Please design the piece that presses a motion sensor's lens against its gasket from inside the box.

Origin: on the axis of the lens's bend, at mid-height, z forward, mm. The lens is a limp 0.5 foil, 22.8 high, bent to a half round with its inner face at radius 21.3; its two straight ends come down to z = 0.5. A sponge outside it, with a border 3 wide, pushes back evenly. The lens works over 14.5 of its height and 72° to each side, and a detector on the axis must see all of that.

The hood round it leaves about 23 of height at the front. Two bosses end at z = −3.5, at x = ±26.5, for 2.2 × 6.5 tapping screws driven from behind. A circuit board lies at z = −11.5. Mains is nearby, so the material must resist flame. We need 100,000 a year.

The foil has no stiffness of its own, so its whole border needs a firm back. The retainer is a half-round frame in polycarbonate V0, injection moulded.

Its outer radius is 21.3 mm, the foil's inner face, and its wall 2 mm. The window is 16.8 mm high at the front, so the borders above and below stand right behind the sponge's 3 mm band and leave the lens's 14.5 mm clear. The legs splay by 0.15 mm towards the foot, so that the part leaves its mould.

At the foot, two ears 2 mm thick reach the bosses; a 6.5 mm screw then bites 4.5 mm. Ribs on the ears end at z = 0.3, just 0.2 mm below the foil's ends, and stop it from sliding down out of the clamp. The foot lies 6 mm in front of the circuit board.

The part in FreeCAD (millimetres):

```python
"""Lens retainer. A frame that backs the lens's border and presses it on the gasket"""

import math
import FreeCAD as App
import Part
from FreeCAD import Vector

WALL = 2
DRAFT_PLASTIC = 1.5
HOOD_Y = -72
HOOD_Z = -21.5
PANE_END_Z = -17
LENS_R, LENS_H, LENS_T, LENS_END = 21.8, 22.8, 0.5, 0.5
GASKET_BAND = 3
RETAINER_FOOT = -5.5
RETAINER_X = 26.5
RETAINER_SCREWS = [(sx * RETAINER_X, HOOD_Y) for sx in (-1, 1)]


def outline(w, h, r, x, y, z):
    """A rounded rectangle around (x, y) at height z."""
    a, b = w / 2 - r, h / 2 - r
    up = Vector(0, 0, 1)
    return Part.Wire([
        Part.makeCircle(r, Vector(x + a, y + b, z), up, 0, 90),
        Part.makeLine(Vector(x + a, y + b + r, z), Vector(x - a, y + b + r, z)),
        Part.makeCircle(r, Vector(x - a, y + b, z), up, 90, 180),
        Part.makeLine(Vector(x - a - r, y + b, z), Vector(x - a - r, y - b, z)),
        Part.makeCircle(r, Vector(x - a, y - b, z), up, 180, 270),
        Part.makeLine(Vector(x - a, y - b - r, z), Vector(x + a, y - b - r, z)),
        Part.makeCircle(r, Vector(x + a, y - b, z), up, 270, 360),
        Part.makeLine(Vector(x + a + r, y - b, z), Vector(x + a + r, y + b, z)),
    ])


def slab(w, h, r, z0, z1, draft, at=(0, 0)):
    """A rounded rectangle that narrows by its draft from z0 to z1."""
    inset = abs(z1 - z0) * math.tan(math.radians(draft))
    start = outline(w, h, r, *at, z0)
    end = outline(w - 2 * inset, h - 2 * inset, r - inset, *at, z1)
    return Part.makeLoft([start, end], True, True)


def arch(r):
    """A half round on splayed legs."""
    x, z = r * math.cos(math.radians(2)), r * math.sin(math.radians(2))
    y = -2 * LENS_H
    right, left = Vector(x, y, z), Vector(-x, y, z)
    round_edge = Part.Arc(right, Vector(0, y, r), left).toShape()
    legs = Part.makePolygon([
        left,
        Vector(-r - 0.15, y, RETAINER_FOOT),
        Vector(r + 0.15, y, RETAINER_FOOT),
        right,
    ])
    profile = Part.Wire([round_edge] + legs.Edges)
    return Part.Face(profile).extrude(Vector(0, 4 * LENS_H, 0))


r, foot = LENS_R - LENS_T, RETAINER_FOOT
p = arch(r).common(slab(3 * r, LENS_H + 0.4, 1, foot, LENS_R, 0.6))
p = p.fuse(slab(2 * RETAINER_X + 6, 10, 2, foot, foot + WALL, DRAFT_PLASTIC))  # ears
for y in (-4, 4):  # ribs on the ears, on which the lens's ends stand
    p = p.fuse(slab(2 * r + 4, 1.3, 0.3, foot, LENS_END - 0.2, 0.6, (0, y)))
p = p.cut(arch(r - WALL))
p = p.cut(slab(3 * r, LENS_H - 2 * GASKET_BAND, 1, LENS_R, PANE_END_Z - HOOD_Z, 1))
screw_holes = [Part.makeCylinder(2.4 / 2, WALL, Vector(x, 0, foot)) for x, _ in RETAINER_SCREWS]
for hole in screw_holes:
    p = p.cut(hole)

result = p.removeSplitter()
Part.show(result)
```
